Close the two hollow guard rings on a small quadcopter's left side and let their light strips shine through. Datum: floor under the rotor pattern's middle; x right, y forward, z up.

- Ring axes: x −39.6, y ±28. The lower rings end at z 26.6 outside (radius 28.4) and z 24.2 inside (radius 23.5).
- Their outline: a waist of radius 3 about (−53.8, 0); toward the fuselage, straight edges at 40° (front) and 34° (rear) to the crosswise axis, turned parallel to that axis by radius 2 about x −15.2.
- Sockets, 1.7 wide: (−61.1, ±12.4), (−18.4, ±44.0).
- Holes from below: 1.4 at (−52.1, ±51.5), face z 24.2, at the foot of 2.6 pockets; 1.6 at (−44.6, 0), face z 23.7.
- Tapping screws, 4 long: 1.2 in the 1.4 holes, heads seated at z 23.1; 1.4 in the 1.6 hole, head seated at z 22.9.
- Strips: 0.8 × 1.4, standing on z 24.2 at radius 24.9, to 136° either side of outboard. Tabs 3 wide rise inside them to z 25.6, at −120°, −38° and 62° from outboard, positive away from the other ring.
- Fuselage side: 14.9 − (y + 18)²/2800 from centre. Leave 3 × 1.1 for gate marks at y −11 and 12.9.
- Blade tips: radius 20.7.

A landing puts up to 6.8 N into the rings. 0–40 °C; 200,000 a year.

The cover must pass light, bend with the rings and guide air into them. Translucent PP with 0.8 mm walls does all three, and a two-plate mould forms it.

The top is at z 28.2 with a 1.3 mm rim radius. Inside, a bell mouth narrows from radius 26.4 to the 23.5 bore, so the blades draw air over a curve and not an edge.

Four 1.5 mm pegs locate the cover in the 1.7 sockets. Three posts with pilot holes take screws from below, so no head shows on top. Over the two ring posts' pilot holes the skin thins to 0.4 mm; the screws end 0.5 mm short of it. Ribs stand 0.15 mm above each light strip to keep it down, and two more stop its ends.

The inner walls are notched round the tabs. Two reliefs beside the fuselage clear its gate marks and stay hidden under the skin. The web between the rings rises toward the body and stands 0.08 mm from it at the joint.

The part in FreeCAD (millimetres):

```python
"""Left ring cover."""

import math
import FreeCAD as App
import Part
from FreeCAD import Vector

SIDES = (-1, 1)
DRAFT = 0.6  # degrees, on the web's post and the wall beside the fuselage
SHUT_OFF = 3  # degrees, on the edges of the gate reliefs, at which the mould's halves shut on each other
PP_WALL = 0.8
SPLIT = 26.6  # height of the joint between the frame and the covers
ROTOR_X, ROTOR_Y = 39.6, 28
RING_R, BORE_R = 28.4, 23.5
RING_JOINT = 24.2
RING_TOP = 28.2
RING_EDGE = 1.3
NOTCH_R, ROOT_R, ROOT_X = 3, 2, 15.2  # the waist between two rings; the blends at the fuselage
ROOT_ANGLES = {1: 40, -1: 34}  # slope of the front and the rear ring's edge toward the fuselage
MOUTH = [(BORE_R, 24.8), (24.3, 26.9), (26.4, 28.05), (34, 30.2)]  # bell mouth: an arc, then a cone
BLEND = [(22.5, 28.1), (18, 28.7), (14, 30.5)]  # the web rises to the fuselage
PEG_D = 1.5
PEG_R = 26.6
PEG_BOTTOM = 22.7
PEG_ANGLES, RING_SCREW_ANGLE = (-36, 143), 62  # degrees from outboard, positive away from the other ring
RING_SEAT = 23.1
RING_PILOT_D = 1
RING_POST_D = 2.4
WEB_SCREW_X = 44.6
WEB_POST_TOP = 23.7
STRIP_H = 1.4
STRIP_R = 24.9
STRIP_HALF = 136
STRIP_Z = RING_JOINT + STRIP_H / 2
STRIP_TABS, TAB_W = (-120, -38, 62), 3  # tabs of the lower ring that press the strip outward
HALF_WIDTH, WIDEST_Y, SIDE_RADIUS = 14.9, -18, 1400  # the fuselage's sides in plan are arcs
TAIL_CORNER_Y, TAIL_X, TAIL_Y, TAIL_END = -46.8, 8, -52.6, -53.4
NOSE_Y = 55.7
SHELL_GATE_Y = -11
NOSE_GATE_Y = 12.9
RELIEF_W = 3
RELIEF_H = 1.1
SCREW_L = 4
PILOT_D = 1.1
BOSS_D = 3


def tan(degrees):
    return math.tan(math.radians(degrees))


def polar(radius, degrees, about=(0, 0)):
    return about[0] + radius * math.cos(math.radians(degrees)), about[1] + radius * math.sin(math.radians(degrees))


def polygon(points):
    """A closed wire through these corners."""
    return Part.makePolygon([Vector(*p) for p in points + points[:1]])


def block(x0, x1, y0, y1, z0, z1, draft=0.0):
    """A block with these sizes at z0 that narrows toward z1 by its draft."""
    d = abs(z1 - z0) * tan(draft)
    if not draft:
        return Part.makeBox(x1 - x0, y1 - y0, abs(z1 - z0), Vector(x0, y0, min(z0, z1)))
    return Part.makeLoft([polygon([(x0 + e, y0 + e, z), (x1 - e, y0 + e, z), (x1 - e, y1 - e, z), (x0 + e, y1 - e, z)]) for z, e in ((z0, 0), (z1, d))], True, True)


def post(at, d, z0, z1, draft=0.0):
    """An upright round post, d across at z0, that narrows toward z1 by its draft."""
    if not draft:
        return Part.makeCylinder(d / 2, z1 - z0, Vector(*at, z0))
    return Part.makeCone(d / 2, d / 2 - (z1 - z0) * tan(draft), z1 - z0, Vector(*at, z0))


def placed(x, y, angle=0):
    """A place in plan, turned about its upright axis."""
    return App.Placement(Vector(x, y, 0), App.Rotation(Vector(0, 0, 1), angle))


def turned(wire, place):
    """A closed profile in the XZ plane, revolved about an upright axis."""
    return Part.Face(wire).revolve(Vector(0, 0, 0), Vector(0, 0, 1), 360).transformed(place.toMatrix())


def along(profile, y0, y1):
    """A profile of (x, z) corners, extruded along y."""
    return Part.Face(polygon([(x, y0, z) for x, z in profile])).extrude(Vector(0, y1 - y0, 0))


def chain(*runs):
    """A closed wire: each run is two points (a line) or three (an arc)."""
    edges = []
    for run in runs:
        points = [Vector(*p) for p in run]
        curve = Part.LineSegment(*points) if len(points) == 2 else Part.Arc(*points)
        edges.append(curve.toShape())
    return Part.Wire(Part.sortEdges(edges)[0])


def half_width(y):
    return HALF_WIDTH - (y - WIDEST_Y) ** 2 / (2 * SIDE_RADIUS)


def plan(inset, z, front=NOSE_Y + 3):
    """The fuselage's outline from above."""
    corner, tail = TAIL_CORNER_Y + 0.45 * inset, TAIL_Y + 0.93 * inset
    side = lambda s, y: (s * (half_width(y) - inset), y, z)
    end = lambda s: (s * (TAIL_X - 0.35 * inset), tail, z)
    bulge = lambda s: (s * ((side(1, corner)[0] + end(1)[0]) / 2 + 0.3), (corner + tail) / 2 - 0.3, z)
    return chain((side(1, front), side(1, 0), side(1, corner)), (side(1, corner), bulge(1), end(1)), (end(1), (0, TAIL_END + inset, z), end(-1)),
                 (end(-1), bulge(-1), side(-1, corner)), (side(-1, corner), side(-1, 0), side(-1, front)), (side(-1, front), side(1, front)))


def plan_prism(inset, z0, z1, lean):
    """The outline, set in by inset at the joint's height, with walls that lean in toward the top by lean."""
    return Part.makeLoft([plan(inset + (z - SPLIT) * tan(lean), z) for z in (z0, z1)], True, True)


def wing_outline(inset, z):
    """The two rings of the right side from above, with their waist and their blends into the fuselage."""
    waist = (ROTOR_X + math.sqrt((RING_R + NOTCH_R) ** 2 - ROTOR_Y ** 2), 0)
    waist_angle = math.degrees(math.atan2(ROTOR_Y, waist[0] - ROTOR_X))
    runs, ends = [], []
    for s, slope in ROOT_ANGLES.items():
        flip = lambda p: (p[0], s * p[1], z)
        ring = [polar(RING_R - inset, a, (ROTOR_X, ROTOR_Y)) for a in (-waist_angle, 30, 90 + slope)]
        leaves = polar(RING_R + ROOT_R, 90 + slope, (ROTOR_X, ROTOR_Y))
        centre = (ROOT_X, leaves[1] - (leaves[0] - ROOT_X) * tan(slope))
        root = [polar(ROOT_R + inset, a, centre) for a in (slope - 90, slope / 2 - 90, -90)]
        ends.append((flip(ring[0]), flip((10, root[2][1]))))
        runs += [[flip(p) for p in run] for run in (ring, (ring[2], root[0]), root, (root[2], (10, root[2][1])))]
    return chain(*runs, (ends[0][1], ends[1][1]), (ends[0][0], (waist[0] - NOTCH_R - inset, 0, z), ends[1][0]))


RIGHT_RINGS = [(ROTOR_X, s * ROTOR_Y) for s in SIDES]
PEGS, RING_SCREWS = ([(x, s * y) for x, y in (polar(PEG_R, a, (ROTOR_X, ROTOR_Y)) for a in angles) for s in SIDES] for angles in (PEG_ANGLES, [RING_SCREW_ANGLE]))


def round_rings(angles):
    """Places on the right rings' axes, turned from outboard; the rear ring mirrors the front one."""
    return [placed(x, y, math.copysign(1, y) * a) for x, y in RIGHT_RINGS for a in angles]


def tab_notches():
    notch = block(BORE_R - 0.3, STRIP_R, -TAB_W / 2 - 0.15, TAB_W / 2 + 0.15, RING_JOINT - 0.5, RING_JOINT + STRIP_H + 0.15)
    return [notch.transformed(place.toMatrix()) for place in round_rings(STRIP_TABS)]


def bell_mouth(place, wall):
    """The air's way into a ring; with wall, the outside of the cover's inner wall."""
    (r0, z0), mid, lip, far = MOUTH
    points = [(r0 + wall, z0), (mid[0] + 0.85 * wall, mid[1] - 0.55 * wall), (lip[0] + 0.3 * wall, lip[1] - 0.95 * wall), (far[0], far[1] - 1.04 * wall)]
    a, b, c, d, e, f, g, h = [(r, 0, z) for r, z in (*points, (far[0], 35), (0, 35), (0, 20), (r0 + wall, 20))]
    return turned(chain((a, b, c), (c, d), (d, e), (e, f), (f, g), (g, h), (h, a)), place)


def ring_top(wall=0.0):
    """The upper half of the right rings; with wall, the room inside it."""
    a, b, c = [(x, -ROTOR_Y, z - wall) for x, z in BLEND]
    top = Part.Face(wing_outline(wall, SPLIT - wall)).extrude(Vector(0, 0, RING_TOP - SPLIT))
    rim = [e for e in top.Edges if e.CenterOfMass.z > RING_TOP - wall - 0.01 and e.CenterOfMass.x > 10.1]
    top = top.makeFillet(RING_EDGE - wall, rim)
    d, e = (c[0], -ROTOR_Y, SPLIT + 0.1 - wall), (a[0], -ROTOR_Y, SPLIT + 0.1 - wall)
    top = top.fuse(Part.Face(chain((a, b, c), (c, d), (d, e), (e, a))).extrude(Vector(0, 2 * ROTOR_Y, 0)))
    if not wall:
        r = BORE_R + PP_WALL
        profile = [(0, RING_JOINT), (r, RING_JOINT), (r + 0.02, STRIP_Z + 0.3), (r + 0.15, SPLIT - PP_WALL), (r + 1.5, SPLIT), (0, SPLIT)]
        top = top.fuse([turned(polygon([(x, 0, z) for x, z in profile]), place) for place in round_rings([RING_SCREW_ANGLE])])
    top = top.cut(plan_prism(-0.08 - wall, 20, 35, -DRAFT))
    # the seams of the round faces lie at the screws and beside the fuselage, where they don't divide a face
    for place in round_rings([RING_SCREW_ANGLE if wall else 180]):
        top = top.cut(bell_mouth(place, wall))
    return top


def gate_reliefs():
    """Notches in the right ring cover's wall beside the fuselage, under its skin, that clear the fuselage's gate marks."""
    return [block(half_width(y) - 0.5, half_width(y) + PP_WALL + 0.25, y - RELIEF_W / 2, y + RELIEF_W / 2, SPLIT + RELIEF_H, SPLIT - 0.2, -SHUT_OFF) for y in (SHELL_GATE_Y, NOSE_GATE_Y)]


def make_right_ring_cover():
    cover = ring_top().cut(ring_top(PP_WALL))
    cover = cover.cut(tab_notches() + gate_reliefs())
    r = PEG_D / 2
    profile = [(0, PEG_BOTTOM), (r - 0.25, PEG_BOTTOM), (r, PEG_BOTTOM + 0.3), (r, RING_JOINT), (r + 0.04, RING_TOP - 0.6), (0, RING_TOP - 0.6)]
    # they locate the cover; its three screws hold it
    cover = cover.fuse([turned(polygon([(x, 0, z) for x, z in profile]), placed(*at)) for at in PEGS])
    inner = BORE_R + PP_WALL - 0.2  # ribs hold each light strip down and stop its ends
    for angles, low in (((PEG_ANGLES[0], RING_SCREW_ANGLE), RING_JOINT + STRIP_H + 0.15), ([s * (STRIP_HALF + 1.6) for s in SIDES], STRIP_Z - 0.2)):
        rib = along([(inner, low), (PEG_R - 0.4, low), (PEG_R - 0.4, RING_TOP - 0.7), (STRIP_R + 0.7, RING_TOP - 0.7), (inner, SPLIT - 0.7)], -0.4, 0.4)
        cover = cover.fuse([rib.transformed(place.toMatrix()) for place in round_rings(angles)])
    cover = cover.fuse(post((WEB_SCREW_X, 0), BOSS_D, WEB_POST_TOP, RING_TOP - 0.5, -DRAFT))
    cover = cover.cut(post((WEB_SCREW_X, 0), PILOT_D, WEB_POST_TOP, RING_TOP - PP_WALL))
    cover = cover.fuse([post(at, RING_POST_D, RING_JOINT, RING_TOP - 0.55) for at in RING_SCREWS])
    cover = cover.cut([post(at, RING_PILOT_D, RING_JOINT, RING_SEAT + SCREW_L + 0.5) for at in RING_SCREWS])
    return cover.removeSplitter()


result = make_right_ring_cover().mirror(Vector(0, 0, 0), Vector(1, 0, 0))
Part.show(result)
```
